- Clamps the rim of an air spring's rolling diaphragm, forms the cylinder it rolls on, and is the rest for the table's top when the air is off.
- Datum: the upper face of the roof ring below, z = 0, on the spring's axis. That ring has a recess of 120 mm diameter, 4 mm deep, and eight M5 threads on a 148 mm circle, the first 22.5° from the x axis.
- The diaphragm's rim lies in the recess: 1 mm sheet, with a 3 mm bead between 113 and 119 mm diameter. Squeeze them to 0.8 and 2.4 mm.
- The cylinder is 94 mm. The fold climbs to about z = 12.
- Four M8 screws on a 164 mm circle, on the x and y axes, come from below, to z = 10. Air at 0.7 MPa inside a 136 mm seal pulls on them with up to 10.2 kN.
- The top's load plate lands at z = 13 with about 1.3 kN.
- A 16 mm height adjuster stands at x = 56, y = −79 and sways 4 mm.
- 400 a year.

Three heights on the underside have to agree: ring face, bead step and nose. They are turned in one set-up with the bore, from a laser-cut blank of 6061.

The nose, 110 mm across, reaches 3.2 mm into the recess and leaves 0.8 mm for the sheet. The step behind it reaches 1.6 mm and leaves 2.4 mm for the bead. Metal meets metal at the ring face, so screw torque cannot oversqueeze the rubber. The step's 119.8 mm diameter centres the ring in the recess.

The diaphragm bends round the bore's lower lip, which has a 2 mm radius; a sharp lip would cut it. The bore runs up to z = 13, above the fold's highest point.

The M5 heads sink into 8 mm counterbores, so the load plate lands on the ring. Each M8 thread holds up to 10.2 / 4 = 2.55 kN over 10 mm.

The outside is 180 mm with four flats, 156 mm across. Left round, it would overlap the adjuster by 1 mm.

The part in build123d (millimetres):

```python
"""Clamp ring. Its origin is the face that lies on the roof ring. Its nose clamps the diaphragm, the step behind the nose squeezes the bead."""

from build123d import *

HEIGHT = 590
FACE_T, PLATE_T = 4, 22
PLATE_Z = HEIGHT - FACE_T - PLATE_T
FLANGE_D, FLANGE_T, FLANGE_Z = 180, 12, 523
FLANGE_FLATS, FLANGE_SCREW, FLANGE_SCREWS, FLANGE_BOLT_R = 156, 8, 4, 82
REGISTER_PLAY = 0.2
ROOF_Z = FLANGE_Z + FLANGE_T
ROOF_T = 8
CLAMP_Z = ROOF_Z + ROOF_T
LOAD_T = 8
LOAD_Z = PLATE_Z - LOAD_T
CLAMP_T = LOAD_Z - CLAMP_Z
CLAMP_SCREW, CLAMP_SCREW_R, CLAMP_SCREWS, CLAMP_SCREW_SINK = 5, 74, 8, 8
CLAMP_SCREW_START = 180 / CLAMP_SCREWS
CYLINDER_D = 94
RECESS_D, RECESS_H, CLAMP_NOSE_D, CLAMP_LIP_R = 120, 4, 110, 2  # the roof ring's recess takes the diaphragm's rim and centres the clamp ring
DIAPHRAGM_GAP = 0.8
BEAD_GAP = 2.4
EDGE = 0.5
CLEAR = {3: 3.4, 4: 4.5, 5: 5.5, 6: 6.6, 8: 9}
COUNTERBORE = {5: 10, 6: 11}
UP = (Align.CENTER, Align.CENTER, Align.MIN)
DOWN = (Align.CENTER, Align.CENTER, Align.MAX)


def rims(part, z):
    """The round edges at height z, from the smallest to the largest."""
    return part.edges().filter_by(GeomType.CIRCLE).filter_by_position(Axis.Z, z - 0.01, z + 0.01).sort_by(SortBy.RADIUS)


def flats():
    """Four flats, at 45° to the x and y axes; one of them clears the height adjuster."""
    Box(FLANGE_FLATS, FLANGE_FLATS, FLANGE_D, rotation=(0, 0, 45), mode=Mode.INTERSECT)


with BuildPart() as ring:
    Cylinder(FLANGE_D / 2, CLAMP_T, align=UP)
    Cylinder((RECESS_D - REGISTER_PLAY) / 2, RECESS_H - BEAD_GAP, align=DOWN)
    Cylinder(CLAMP_NOSE_D / 2, RECESS_H - DIAPHRAGM_GAP, align=DOWN)
    Hole(CYLINDER_D / 2)
    fillet(rims(ring, DIAPHRAGM_GAP - RECESS_H)[0], CLAMP_LIP_R)
    fillet(rims(ring, DIAPHRAGM_GAP - RECESS_H)[-1], EDGE)
    chamfer(rims(ring, CLAMP_T)[0], EDGE)
    flats()
    with PolarLocations(FLANGE_BOLT_R, FLANGE_SCREWS):
        Hole(FLANGE_SCREW / 2)
    with Locations((0, 0, CLAMP_T)), PolarLocations(CLAMP_SCREW_R, CLAMP_SCREWS, CLAMP_SCREW_START):
        CounterBoreHole(CLEAR[CLAMP_SCREW] / 2, COUNTERBORE[CLAMP_SCREW] / 2, CLAMP_SCREW_SINK)

result = ring.part
```
